The gap between a shed roof's two slopes, each at 27.5°, is closed by two caps end to end, and this is the left one, fitted last by someone who can reach only the left gable. Rib tops lie 16 mm above the pans' underside, and the sheets start 5 mm from the ridge line. The right cap, of 0.6 mm sheet, begins 109 mm left of the shed's middle; its crown is 14 mm wide inside and 19.5 mm above the line where the pans' undersides would meet, with flanks down to 17 mm each side and wings reaching 49 mm down the slopes. At the gable, trims 0.6 mm thick lie on the end ribs, 1,485 mm left of the middle, with 3.2 mm pilots 40 mm down each slope, and an apex cover is screwed to the crown there. Wind lifts with 0.3 kN/m². Production is 10,000 a year.

Nobody can reach the inner end, so it must hold without a fastener. The crown therefore runs on as a 100 mm tongue that slides under the right cap's crown. The wings and the lower part of the flanks are cut away there.

For the tongue to fit, the crown lies one gauge, 0.6 mm, lower than the right cap's. The wings lie one gauge higher, because they rest on the gable trims. Two 5 mm holes meet the trims' pilots, and a 3.2 mm hole in the crown takes the apex cover's screw.

Between tongue and end screws the cap spans 1,376 mm. Over a width of 102 mm the wind lifts 0.031 N/mm, which gives about 7,200 N·mm and 21 MPa in the folded section, with about 1.4 mm of bow.

It is roll-formed from 0.6 mm pre-painted galvanised steel, 1,490 mm long. The space under the wings between ribs is about 16 mm high, and left open it would let driven rain in. The roof sheets' designer is therefore asked for closed-cell foam fillers, one for each pan, 15 mm high, 168 mm wide and with 13 mm wide cut-outs over the pans' 11 mm beads; the model still lacks these fillers. They are stuck on before the sheets are laid, 25 to 45 mm down the slopes, where they clear the sheets' ridge screws. They must not touch the wings: foam that lifted the cap would send the tongue over the right cap's crown, and nobody can press it down there. About 1 mm stays open above them, so a little spray can still get in. Another 1 mm at each side, next to the ribs, and 1 mm on both sides of each bead let that water run back out down the pans.

CAD program (OpenSCAD, mm):

```openscad
/*
Left ridge cap. Its crown runs on as a tongue under the right cap's, so it is fitted from the gable alone.

x runs to the right from the shed's middle and z up from the ground; the pans' undersides would meet at z = APEX.
*/

$fn = 96;

TRIM = 0.6;
PILOT = 3.2;
CLEAR = 5;
ROOF_ANGLE = 27.5;
APEX = 2452;
ROOF_END = 1500;
COS = cos(ROOF_ANGLE);
SIN = sin(ROOF_ANGLE);
TAN = tan(ROOF_ANGLE);
BAY = 198;
BAYS = 15;
ROOF_RIB = 16;
END_RIB = BAYS * BAY / 2;
LAP_RIB = -BAY / 2;
CAP_ROW = 40;
CAP_WING = 49;
CROWN = 7;
CROWN_H = 19.5;
CROWN_FOOT = 17;
CAP_JOINT = LAP_RIB - 10;
CAP_TONGUE = 100;
BEND_STEPS = 12;

// The unit normals to the left of a polyline's segments
function normals(line) = [
    for (i = [0 : len(line) - 2])
        let (d = line[i + 1] - line[i]) [-d.y, d.x] / norm(d)
];

// The polyline that runs gap to the left of this one
function parallel(line, gap) =
    let (left = normals(line))
    [
        for (i = [0 : len(line) - 1])
            let (m = left[max(i - 1, 0)], n = left[min(i, len(left) - 1)])
            line[i] + (m + n) * gap / (1 + m * n)
    ];

// Rounds the inner corners of a polyline; a positive radius has its centre to the left, a negative one to the right
function bend(line, radii) =
    let (left = normals(line))
    [
        line[0],
        for (i = [1 : len(line) - 2])
            let (
                m = left[i - 1],
                n = left[i],
                r = radii[i - 1],
                centre = line[i] + (m + n) * r / (1 + m * n),
                a = atan2(m.y, m.x),
                b = atan2(n.y, n.x)
            )
            for (k = [0 : BEND_STEPS])
                let (t = a + (b - a) * k / BEND_STEPS)
                centre - r * [cos(t), sin(t)],
        line[len(line) - 1]
    ];

function roof_z(y) = APEX - y * TAN;

// A point of a slope, as distance from the ridge and height
function across(down, up) = [down * COS + up * SIN, APEX - down * SIN + up * COS];

TRIM_END = ROOF_END - TRIM;

// The underside of a ridge cap; its wings lie lift higher and its crown as much lower
function cap_profile(lift) =
    let (
        side = [
            [CROWN, APEX + CROWN_H],
            [CROWN_FOOT, roof_z(CROWN_FOOT) + ROOF_RIB / COS],
            across(CAP_WING, ROOF_RIB)
        ],
        crown = parallel([[0, APEX + CROWN_H], side[0], side[1]], -lift),
        wing = parallel([side[1], side[2]], lift),
        top = crown[1],
        flank = crown[2],
        root = wing[0],
        tip = wing[1],
        foot = top + (flank - top) * cross(root - top, tip - root) / cross(flank - top, tip - root)
    )
    [for (p = [tip, foot, top]) [-p.x, p.y], top, foot, tip];

near = cap_profile(TRIM);
far = parallel(near, TRIM);
start = TRIM - TRIM_END;
end = CAP_JOINT + CAP_TONGUE;

// Extrudes a section, drawn in y and z, along x
module along_x(from, length) {
    translate([from, 0, 0])
        rotate([90, 0, 90])
            linear_extrude(length)
                children();
}

module both_sides() {
    for (side = [0, 1])
        mirror([0, side, 0])
            children();
}

// The bent strip: its underside follows the points, the metal lies above
module strip() {
    inner = 6;
    outer = 6 + TRIM;
    under = bend(near, [outer, -inner, -inner, outer]);
    over = bend(far, [inner, -outer, -outer, inner]);
    along_x(start, end - start)
        polygon([
            each under,
            for (i = [len(over) - 1 : -1 : 0]) over[i]
        ]);
}

module wing() {
    top = near[3];
    foot = near[4];
    flank = foot - top;
    along_x(CAP_JOINT - 0.5, CAP_TONGUE + 1)
        translate(top + flank * 0.75)
            rotate(atan2(flank.y, flank.x))
                translate([0, -CAP_WING / 2])
                    square(CAP_WING);
}

module cap_end_hole() {
    p = across(CAP_ROW, ROOF_RIB + 2 * TRIM);
    translate([-END_RIB, p.x, p.y])
        rotate([-ROOF_ANGLE, 0, 0])
            cylinder(h = 6, d = CLEAR, center = true);
}

module cover_top_hole() {
    translate([-END_RIB, 0, APEX + CROWN_H])
        cylinder(h = 6, d = PILOT, center = true);
}

difference() {
    strip();

    // The tongue has no wings
    both_sides() wing();

    // Screws through the wings into the end rib
    both_sides() cap_end_hole();

    // Pilot hole in the crown for the end cover
    cover_top_hole();
}
```
